Please design the upper housing of a small servo. It holds the horn-side bearing and mounts the servo to a bracket. Datum: centre of the joint face, heights upward.

- Lower housing: about 40 x 20 mm. Its centring ribs span 38.04 x 18.04 mm and stand 1 mm high.
- Four 2 mm thread-forming screws at (±17.9, ±7.9), tips at 6.7.
- Bearing, 6 x 10 x 2.5, at x -10, heights 8.8 to 11.3; its inner ring turns with a 6 mm shaft.
- Brass bush at x 1, heights 8.5 to 10: 3.2 mm, with a 4 mm ring at its upper end.
- Pin, 1.97 mm, at x 10, tip at 10.1; its gear reaches 8.6.
- Gears: 17.5 mm across at x -10 up to 5.7; 14.8 mm at x 1 up to 8.5.
- Bracket grommets: 4.4 mm necks, 49 x 10 mm pattern, at height 0.
- The horn starts at 13.

Stall puts 161 N sideways on the bearing and 1.52 N m into the bracket, together with the horn's sideways push of 76 N at height 15. Dusty rooms; 50,000 a year.

The large gear decides the walls: at 1 mm thick they leave it about 0.2 mm a side. A wall that thin has to carry a bearing, so I use PA6-GF30, injection moulded in a straight pull and parted at the joint face, with 0.6 degrees of draft on the walls.

The bearing's pocket is 9.97 mm for a light press, and 161 N over 10 x 2.5 mm is only 6.4 MPa. A 0.1 mm relief above the inner ring lets it turn freely. The bush is moulded in, so plastic closes over its ring and holds it. The pin gets a 2 mm blind hole with a lead-in.

The bracket's load leaves through two ears: about 1.52 / 0.049 = 31 N each from the torque, and up to 76 x 34.5 / 49 = 54 N from the horn's push, so 85 N on the ear nearer the horn. They are 2.7 mm thick, each stiffened by a sloping rib between its two open-ended holes. A push across the housing also tips it, with 76 x 15 / 10 = 114 N, or 57 N at each grommet. Even without the rib, that bends half an ear, 9.4 x 2.7 mm, at only 57 x 4.5 / 11.4 = 23 MPa, against some 100 MPa for moist PA6-GF30. The screws bite into slightly tapered 1.7 mm pilots in solid corner columns. The roof rises in steps over the taller gears and the bearing, up to 12.2 mm. Its 6.3 mm hole leaves 0.15 mm open all round the shaft, which alone would let the dust of the rooms into the bearing. So a self-adhesive felt ring of 6 x 9 x 1 mm is slipped over the shaft and stuck on the roof. The horn starts 13 - 12.2 = 0.8 mm above the roof and squeezes the ring to that, so the gap stays closed even if the shaft lifts by 0.1 mm. The horn's hub must be flat and at least 9 mm across to cover the ring.

The part in CadQuery (millimetres):

```python
"""Top case. The program's heights put the joint face at 28. The finished part's origin is 8.5 above that face, at the bush's lower end."""

import math
import cadquery as cq

LENGTH, WIDTH, CORNER_R = 40, 20, 0.9
DRAFT, STEP_DRAFT = 0.6, 1
UPPER_SEAM = 28
EDGE_R, LEAD_IN = 0.2, 0.3
WALL = 1
ROOF = 1.2
FIT, PLAY, ROOM = 0.05, 0.1, 0.3  # a side in a seat; a side at lips and pockets; between things that must not touch
INNER_R = 0.25
SHOULDER_Z, STEP_Z, STEP_IN = 36.2, 36.5, 0.5
CROWN_Z, CROWN_D, CROWN_W, CROWN_BLEND = 38.8, 19.8, 18, 3
RING_D, RING_Z, COLLAR_D, COLLAR_Z, SHAFT_HOLE = 13.2, 39.7, 11, 40.2, 6.3
PAD_FROM, PAD_TO, PAD_Z, PAD_RIM = 1.7, 14, 39.3, 0.9
BUMP_D = 3.4  # level with the label pad
ARC_D, ARC_Z = 13, 38.4
EAR_SPAN, EAR_W, EAR_T, EAR_R, ROOT_R = 54, 18.8, 2.7, 1.2, 0.3
MOUNT_X, MOUNT_Y, MOUNT_D, MOUNT_SLOT = 49, 10, 4.4, 2.8  # standard servo bay, for its rubber grommets
RIB_W, RIB_ROOT, RIB_TIP = 1.3, 1.9, 0.6
LABEL_T = 0.2
LABEL_R = 0.6
SCREW_X = 35.8
SCREW_Y = 15.8
HEAD_H = 1.66
CASE_SCREW_L = 33
TIP_ROOM = 0.5
SCREW_PILOT = 1.7
COLUMN_R = 2.2
# Gears: module, teeth
FIRST_PINION, SECOND_WHEEL = (0.3, 12), (0.3, 48)
THIRD_PINION, OUTPUT_WHEEL = (0.5, 10), (0.5, 34)
FIRST_FACE = 0.8
FIRST_PINION_L = 2.8
SECOND_PINION_L = 4.5
THIRD_PINION_L = 6.7
DRUM_H = 5.4
DRUM_WEB = 1.4
PRESS = 0.03
LIGHT_PRESS = 0.01
END_FLOAT, BREAK = 0.2, 0.1  # gears that pass over each other keep ROOM between them at the ends of their float
GEAR_BORE = 2
END_PIN_L = 8.5
BUSH_D, BUSH_L, BUSH_RING_D, BUSH_RING_L = 3.2, 1.5, 4, 0.5
OUT_X = -10
BEARING_D = 10
BEARING_W = 2.5
RACE_T = 0.5
UPPER_BEARING_Z = 36.8
DECK_Z = 26.5
HOOD_Z = 29.6
PIN_BOSS_D = 4.4
BUSH_BOSS_D = 5.4


def lean(height, angle=DRAFT):
    return height * math.tan(math.radians(angle))


def centres(pinion, wheel):
    return pinion[0] * (pinion[1] + wheel[1]) / 2


CENTRE_X = OUT_X + centres(THIRD_PINION, OUTPUT_WHEEL)
END_X = CENTRE_X + centres(FIRST_PINION, SECOND_WHEEL)
SCREWS = [(i * SCREW_X / 2, j * SCREW_Y / 2) for i in (-1, 1) for j in (-1, 1)]
PAD_X, PAD_L = (PAD_FROM + PAD_TO) / 2, PAD_TO - PAD_FROM
EAR_Z = UPPER_SEAM + EAR_T
FIRST_Z = DECK_Z + ROOM
SECOND_Z = FIRST_Z + FIRST_FACE + END_FLOAT + ROOM
SECOND_PINION_Z = SECOND_Z + DRUM_H - DRUM_WEB
OUTPUT_Z = FIRST_Z + FIRST_PINION_L  # level with the third pinion's foot, which rests on the first pinion
THIRD_TOP = OUTPUT_Z + THIRD_PINION_L
UPPER_BUSH_Z = THIRD_TOP + END_FLOAT
BEARING_ROOF = UPPER_BEARING_Z + BEARING_W


def level(z, x=0):
    return cq.Workplane("XY", origin=(x, 0, z))


def lies_at(edge, z):
    """Whether the edge lies flat at this height."""
    return all(abs(edge.positionAt(t).z - z) < 1e-4 for t in (0, 0.4, 1))


def disc(x, d, foot, top):
    return level(foot, x).circle(d / 2).extrude(top - foot)


def cone(x, y, z, r1, r2, height):
    return cq.Workplane(obj=cq.Solid.makeCone(r1, r2, height, cq.Vector(x, y, z), cq.Vector(0, 0, 1)))


def rounded(length, width, radius):
    return cq.Sketch().rect(length, width).vertices().fillet(radius)


def inner_room(length, width, mouth, end, column_r=COLUMN_R, blend=INNER_R):
    """The drafted room between the walls and the screw columns, from its mouth to its closed end."""
    x, y = SCREW_X / 2, SCREW_Y / 2
    plan = (
        cq.Sketch()
        .rect(length, 2 * (y - column_r))
        .rect(2 * (x - column_r), width)
        .clean()
        .vertices(cq.selectors.BoxSelector((-x, -y, -1), (x, y, 1)))
        .fillet(column_r)
    )

    def at_walls_or_end(e):
        c = e.Center()
        at_wall = min(length / 2 - abs(c.x), width / 2 - abs(c.y)) < INNER_R
        return lies_at(e, end) or (at_wall and not lies_at(e, mouth))

    room = level(mouth).placeSketch(plan).extrude(end - mouth, taper=DRAFT)
    return room.edges().filter(at_walls_or_end).fillet(blend)


def crown():
    """The raised part of the top case: round over the output wheel, straight up to the label pad and its bump."""
    foot, bump = SHOULDER_Z - STEP_IN, round_step(CENTRE_X, BUMP_D, CROWN_Z, PAD_Z, EDGE_R)
    plan = (
        cq.Sketch()
        .push([(OUT_X, 0)])
        .circle(CROWN_D / 2)
        .reset()
        .push([((OUT_X + PAD_TO) / 2, 0)])
        .rect(PAD_TO - OUT_X, CROWN_W)
        .reset()
        .clean()
        .vertices("<X")
        .fillet(CROWN_BLEND)
    )
    raised = level(foot).placeSketch(plan).extrude(PAD_Z - foot, taper=STEP_DRAFT)
    raised = raised.cut(level(CROWN_Z, PAD_FROM - LENGTH / 2).box(LENGTH, LENGTH, ROOF, centered=(True, True, False)))
    raised = (
        raised.edges()
        .filter(lambda e: lies_at(e, PAD_Z) or (lies_at(e, CROWN_Z) and e.Center().x < PAD_FROM - EDGE_R))
        .fillet(EDGE_R)
    )
    return raised.union(bump)


def ears():
    """Both mounting ears, each with a sloping rib between two keyholes. Edges are soft, and the ribs blend into the ears."""
    root, tip = LENGTH / 2 - STEP_IN, EAR_SPAN / 2 - lean(EAR_T, STEP_DRAFT)
    keyholes = (
        cq.Sketch()
        .rarray(MOUNT_X, MOUNT_Y, 2, 2)
        .circle(MOUNT_D / 2)
        .reset()
        .rarray(EAR_SPAN, MOUNT_Y, 2, 2)
        .rect(EAR_SPAN - MOUNT_X, MOUNT_SLOT)
        .reset()
        .clean()
    )
    plate = (
        level(UPPER_SEAM)
        .placeSketch(rounded(EAR_SPAN, EAR_W, EAR_R))
        .extrude(EAR_T, taper=STEP_DRAFT)
        .cut(level(UPPER_SEAM).placeSketch(keyholes).extrude(EAR_T))
    )
    plate = plate.edges().filter(lambda e: lies_at(e, EAR_Z)).fillet(EDGE_R)
    rib = (
        cq.Workplane("XZ")
        .polyline([(root, EAR_Z - WALL), (tip, EAR_Z - WALL), (tip, EAR_Z + RIB_TIP), (root, EAR_Z + RIB_ROOT)])
        .close()
        .extrude(RIB_W / 2, both=True)
        .edges("|Y")
        .edges(">X")
        .edges(">Z")
        .fillet(EDGE_R)
    )
    plate = plate.union(rib).union(rib.mirror("YZ"))
    for plane, wall, reach in (("XZ", LENGTH / 2 - FIT, WIDTH / 2 - CORNER_R), ("YZ", RIB_W / 2, tip - EDGE_R - BREAK)):
        span = 2 * (wall + ROOT_R)
        hollows = (
            cq.Workplane(plane, origin=(0, 0, EAR_Z + ROOT_R))
            .pushPoints([(-span / 2, 0), (span / 2, 0)])
            .circle(ROOT_R)
            .extrude(reach, both=True)
        )
        blend = cq.Workplane(plane, origin=(0, 0, EAR_Z)).rect(span, 2 * ROOT_R).extrude(reach, both=True)
        plate = plate.union(blend.cut(hollows))
    return plate


def round_step(x, d, foot, top, blend=0):
    """A low drafted disc with a soft edge, and a blend at its foot."""
    edge, r = EDGE_R * 0.75, d / 2
    step = level(foot, x).circle(r).extrude(top - foot, taper=STEP_DRAFT).faces(">Z").edges().fillet(edge)
    if blend:
        outer = r + blend - LIGHT_PRESS
        middle = blend * (1 - math.sqrt(0.5))
        ring = (
            cq.Workplane("XZ", origin=(x, 0, foot))
            .moveTo(outer - 2 * blend, 0)
            .lineTo(outer, 0)
            .threePointArc((outer - blend + middle, middle), (outer - blend, blend))
            .lineTo(outer - 2 * blend, blend)
            .close()
            .revolve(360, (0, 0), (0, 1))
        )
        step = step.union(ring)
    return step


def shoulder_step():
    """The fine step on the shoulder, with the blend from it up into the crown and the arc."""
    top, arc = crown(), round_step(END_X, ARC_D, STEP_Z, ARC_Z)
    step = (
        level(SHOULDER_Z)
        .box(EAR_SPAN, EAR_SPAN, STEP_Z - SHOULDER_Z, centered=(True, True, False))
        .union(top)
        .union(arc)
    )
    step = (
        step.edges()
        .filter(lambda e: lies_at(e, STEP_Z) and max(abs(e.Center().x), abs(e.Center().y)) < LENGTH / 2)
        .fillet(EDGE_R)
    )
    outline = (
        level(SHOULDER_Z)
        .placeSketch(rounded(LENGTH - 2 * STEP_IN, WIDTH - 2 * STEP_IN, CORNER_R - STEP_IN))
        .extrude(STEP_Z + 2 * EDGE_R - SHOULDER_Z)
    )
    return step.intersect(outline).union(top).union(arc)


def bush_room(x, z):
    """What a pin bush and the mould's pin in it take up. The plastic locks over the ring at its buried end."""
    return disc(x, BUSH_D, z, z + BUSH_L).union(disc(x, BUSH_RING_D, z + BUSH_L - BUSH_RING_L, z + BUSH_L))


outside = [shoulder_step(), ears(), round_step(OUT_X, RING_D, CROWN_Z, RING_Z, EDGE_R), round_step(OUT_X, COLLAR_D, RING_Z, COLLAR_Z, EDGE_R)]
low_ceiling, ceiling = STEP_Z - ROOF, CROWN_Z - ROOF
room, bush = inner_room(LENGTH - 2 * WALL, WIDTH - 2 * WALL, UPPER_SEAM, low_ceiling), bush_room(CENTRE_X, UPPER_BUSH_Z)
case = (
    level(UPPER_SEAM)
    .placeSketch(rounded(LENGTH, WIDTH, CORNER_R))
    .extrude(SHOULDER_Z - UPPER_SEAM, taper=DRAFT)
    .faces(">Z")
    .edges()
    .fillet(EDGE_R)
)
for piece in outside:
    case = case.union(piece)
label = rounded(PAD_L - 2 * PAD_RIM, CROWN_W - 2 * PAD_RIM, LABEL_R)
case = case.cut(level(PAD_Z - LABEL_T, PAD_X).placeSketch(label).extrude(LABEL_T))

# Gear room
case = case.cut(room)
upper_room = disc(OUT_X, CROWN_D - 2 * ROOF, low_ceiling, ceiling).union(
    level(low_ceiling, (OUT_X + PAD_TO - WALL) / 2)
    .rect(PAD_TO - WALL - OUT_X, CROWN_W - 2 * WALL)
    .extrude(ceiling - low_ceiling)
)
case = case.cut(upper_room)
case = case.edges().filter(lambda e: lies_at(e, ceiling)).fillet(INNER_R)
case = case.cut(disc(END_X, ARC_D - 2 * WALL, low_ceiling, ARC_Z - ROOF))

# Seats of the upper bearing and the end pin, and the boss round the moulded-in bush
seats = ((OUT_X, BEARING_D + 2 * WALL, BEARING_D - PRESS, UPPER_BEARING_Z, BEARING_ROOF),
         (END_X, PIN_BOSS_D, GEAR_BORE, SECOND_PINION_Z + SECOND_PINION_L + END_FLOAT, HOOD_Z + END_PIN_L + END_FLOAT))
for x, boss, bore, foot, roof in seats:
    case = (
        case.union(disc(x, boss, foot, ceiling))
        .cut(disc(x, bore, foot, roof))
        .cut(cone(x, 0, foot, bore / 2 + LEAD_IN, bore / 2, LEAD_IN))
    )
case = case.cut(disc(OUT_X, BEARING_D - 2 * RACE_T, BEARING_ROOF, BEARING_ROOF + PLAY))
case = case.cut(disc(OUT_X, SHAFT_HOLE, BEARING_ROOF, COLLAR_Z))  # a felt ring, stuck on the collar, keeps dust out
case = case.union(disc(CENTRE_X, BUSH_BOSS_D, UPPER_BUSH_Z + PLAY, ceiling))
case = case.cut(bush)

# Pilot holes of the case screws
depth = HEAD_H + CASE_SCREW_L + TIP_ROOM - UPPER_SEAM
for x, y in SCREWS:
    case = case.cut(cone(x, y, UPPER_SEAM, SCREW_PILOT / 2, SCREW_PILOT / 2 - lean(depth), depth))
    case = case.cut(cone(x, y, UPPER_SEAM, SCREW_PILOT / 2 + LEAD_IN, SCREW_PILOT / 2 - BREAK, LEAD_IN + BREAK))

# The origin is at the height of the bush, about which the mould is enlarged
result = case.translate((0, 0, -UPPER_BUSH_Z))
```
